Design the sheet for the stator of a two-phase stepper motor. A stack of 107 sheets is 53.5 mm long, so 20,000 motors need 2.14 million a year.

All positions are from the shaft axis. The rotor is 38.00 mm across, with 50 teeth at 7.2° and round grooves. Bracket spigots of 38.14 mm centre in the stack's bore. Eight coils, alternately phase A and B, each have 30 turns of 0.71 mm wire, build up 3.6 to 4.9 mm and sit on 0.65 mm insulation; a winding needle must reach them from the bore. Four M3 tie screws pass at (26.4, 16.8) and each quarter turn.

The stack is also the motor's outside: 60 mm square at most, with room for M4 screw heads on a 50 mm square. Detent torque should be low. Iron runs at about 100 °C.

Magnetic steel in thin sheet keeps eddy losses down, and 2.14 million pieces call for a progressive die. The sheet is 0.5 mm M400-50A.

The bore is honed to 38.16 mm after the stack is bonded. That leaves a gap of 0.08 mm to the rotor and 0.02 mm of play on the spigots. Sheets punched at 38.16 mm would leave nothing to hone: taking 0.03 mm a side from them would widen the gap to 0.11 mm and the play to 0.08 mm. The die therefore punches the bore at 38.10 mm, with 0.03 mm a side for the hone, and the program draws it so.

Eight poles at 45° stand 6.25 rotor teeth apart, which gives the quarter-pitch shift between phases. Each has six teeth at 6.9°. Their shifts of 0.3° spread over 1.8°, one detent period, so the detent torque largely cancels.

A pole is 6.5 mm wide. Its flux splits both ways, so the ring behind the slots needs half of that; it has 3.3 mm at the flats. Openings of about 2.7 mm between the pole shoes admit the needle.

The 3.4 mm tie holes sit in lobes beside the recessed corners, with 1.5 mm of steel outside them and 2.1 mm toward the slots.

CAD program (CadQuery, mm):

```python
"""Stator lamination, with its bore as punched, before the stack is honed."""

import math
import cadquery as cq

FRAME = 60
FLAT_WIDTH = 27
LOBE_DROP, LOBE_R, CREASE_R = 0.8, 1.3, 8
RECESS, RECESS_R = 10, 5  # room for the mounting screws' heads
SHEET = 0.5
POLES = 8
GROOVE_SUNK = 0.1  # the round grooves' centres lie this far inside the iron
SLOT_R = 0.3
HONE_STOCK = 0.03  # a side, left in the punched bore for honing the bonded stack


class MOTOR:
    rotor_d, gap = 38, 0.08
    teeth, pitch = 6, 6.9  # a 24th closer than the rotor's, which cancels the detent torque
    groove_d, pole_w, shoe, slot = 1.5, 6.5, 20.9, 26.7
    bore = rotor_d + 2 * gap


TIE_AT = (26.4, 16.8)
TIE_HOLE = 3.4


def tan(degrees):
    return math.tan(math.radians(degrees))


def turned(point, degrees):
    """A corner (x, y, and perhaps its radius) turned about the axis."""
    c, s = math.cos(math.radians(degrees)), math.sin(math.radians(degrees))
    return (point[0] * c - point[1] * s, point[0] * s + point[1] * c, *point[2:])


def quartered(point):
    return [turned(point, 90 * k) for k in range(4)]


def across_slot(half):
    """A slot's outline from the corners on its first pole's side; the last one lies on the slot's middle."""
    return half + [turned((x, -y, *r), 360 / POLES) for x, y, *r in half[-2::-1]]


def outline(corners):
    """A wire through corners (x, y) or (x, y, radius)."""
    face = cq.Face.makeFromWires(cq.Wire.makePolygon([cq.Vector(*c[:2]) for c in corners], close=True))
    for radius in sorted({c[2] for c in corners if len(c) > 2}):
        spots = [c[:2] for c in corners if c[2:] == (radius,)]
        face = face.fillet2D(
            radius, [v for v in face.Vertices() if any(math.dist((v.X, v.Y), s) < 1e-4 for s in spots)])
    return face.outerWire()


def punched(corners):
    """A sheet's thickness of the outline through the corners."""
    return cq.Workplane("XY").add(outline(corners)).toPending().extrude(SHEET)


def frame_corners():
    half = FRAME / 2
    side = [(half, FLAT_WIDTH / 2, CREASE_R), (half - LOBE_DROP, half - RECESS, LOBE_R)]
    quarter = side + [(half - RECESS, half - RECESS, RECESS_R)] + [(y, x, r) for x, y, r in side[::-1]]
    return [turned(c, 90 * k) for k in range(4) for c in quarter]


def slot_corners(core):
    """The winding slot between the first two poles, out through its opening."""
    span = math.radians(core.teeth * core.pitch / 2) - core.groove_d / core.bore
    shoe_half = core.bore / 2 * math.sin(span)
    inside = core.bore / 2 * math.cos(span) - 0.8
    return across_slot([
        (inside, shoe_half), (core.shoe, shoe_half, SLOT_R), (core.shoe, core.pole_w / 2, SLOT_R),
        (core.slot, core.pole_w / 2, SLOT_R), (core.slot, core.slot * tan(22.5), 1)])


def stator_grooves(core):
    """Centres of the grooves between the poles' teeth."""
    return [turned((core.bore / 2 + GROOVE_SUNK, 0), 360 / POLES * pole + core.pitch * (k - (core.teeth - 2) / 2))
            for pole in range(POLES) for k in range(core.teeth - 1)]


def pole_openings(core):
    """Punched bore, slots and grooves of a stator sheet."""
    openings = cq.Workplane("XY").circle(core.bore / 2 - HONE_STOCK).extrude(SHEET)
    slot = punched(slot_corners(core))
    for k in range(POLES):
        openings = openings.union(slot.rotate((0, 0, 0), (0, 0, 1), 360 / POLES * k))
    grooves = cq.Workplane("XY").pushPoints(stator_grooves(core)).circle(core.groove_d / 2).extrude(SHEET)
    return openings.union(grooves)


tie_holes = cq.Workplane("XY").pushPoints(quartered(TIE_AT)).circle(TIE_HOLE / 2).extrude(SHEET)
result = punched(frame_corners()).cut(pole_openings(MOTOR)).cut(tie_holes)
```
